A nozzle arm slides on a vertical guide and must stay wherever the user lets go. The part wanted is the hand lever that locks it on a fixed, hardened 6 mm rod and frees it when squeezed.

Measure from its pivot: a 3 mm pin through an ear 6 mm wide on the slide. The rod's axis is 16 mm away. A spring 6 mm in diameter pushes the lever up with 16 N at 29 mm. When squeezed, the lever meets a stop at 35 to 38 mm, 1.5 mm below the pivot's axis; there it must lie level and run free on the rod. The user's finger presses at 70 to 80 mm. The lever passes a housing slot 20 mm wide.

The lock must carry the arm's weight of 4 N plus a 20 N push, both downwards. Expect wet gloves and ethanol. Yearly need: 300.

Tilting a close hole on the rod locks at any height and needs no second hand. The lever is 3 mm thick there with a 6.1 mm hole, so it bites after about 2° of tilt. The load hangs 16 mm from the rod, which makes the hole's edges press with 24 x 16 / 3 = 128 N each. Grip exceeds load once friction passes 0.09, and more load presses harder.

Those edges would wear in soft steel, so the lever is milled from 420 stainless and hardened to 48 HRC.

At the pivot it is a fork, 14 mm wide and 7 mm high, with a 6.4 mm slot for the ear. The 14 mm width continues past the rod and leaves 4 mm beside the hole. Further out the arm narrows to 7 mm. The last 12 mm widen again into a finger pad with three shallow grooves. At 79 mm length the spring asks for 16 x 29 / 79 = 6 N from the finger at the start of the squeeze.

CAD program (FreeCAD, mm):

```python
"""Height lever."""

import FreeCAD as App
import Part
from FreeCAD import Vector

GAP = 0.5
ROD_X = 22
ROD_D = 6
WEB_HALF = 7
EAR_HALF = 3
LEVER_PIVOT = (6, 18.5)
LEVER_EYE = 3.5
LEVER_T = 3
LEVER_L = 79


def span(x0, x1, y0, y1, z0, z1):
    """A box between limits."""
    return Part.makeBox(x1 - x0, y1 - y0, z1 - z0, Vector(x0, y0, z0))


def upright(shape):
    """The edges of a shape that run along z."""
    return [e for e in shape.Edges if e.BoundBox.ZLength > LEVER_EYE]


LEVER_RIBS = [LEVER_L - k for k in (3, 6, 9)]

lever = span(-LEVER_EYE, 36, -WEB_HALF, WEB_HALF, -LEVER_EYE, LEVER_EYE)
lever = lever.fuse([
    span(0, LEVER_L, -3.5, 3.5, -LEVER_EYE, LEVER_EYE),
    span(LEVER_L - 12, LEVER_L, -WEB_HALF, WEB_HALF, -LEVER_EYE, LEVER_EYE),
]).removeSplitter()
lever = lever.makeFillet(3, [e for e in upright(lever) if abs(e.CenterOfMass.y) < 4])

slot = span(-10, 8, -EAR_HALF - 0.2, EAR_HALF + 0.2, -LEVER_EYE, LEVER_EYE)
lever = lever.cut(slot.makeFillet(3, upright(slot)))

lever = lever.cut(span(LEVER_EYE, LEVER_L, -WEB_HALF, WEB_HALF, -LEVER_EYE, -LEVER_T / 2))
lever = lever.cut(span(LEVER_EYE, LEVER_L - 12, -WEB_HALF, WEB_HALF, LEVER_T / 2, LEVER_EYE))
for x in LEVER_RIBS:
    lever = lever.cut(span(x - 0.75, x + 0.75, -WEB_HALF, WEB_HALF, LEVER_EYE - GAP, LEVER_EYE))

rod_hole = Part.makeCylinder((ROD_D + 0.1) / 2, LEVER_T, Vector(ROD_X - LEVER_PIVOT[0], 0, -LEVER_T / 2))  # cocks on the rod
pivot_hole = Part.makeCylinder(3.1 / 2, 2 * WEB_HALF, Vector(0, -WEB_HALF, 0), Vector(0, 1, 0))
lever = lever.cut(rod_hole).cut(pivot_hole)

result = lever.removeSplitter()
Part.show(result)
```
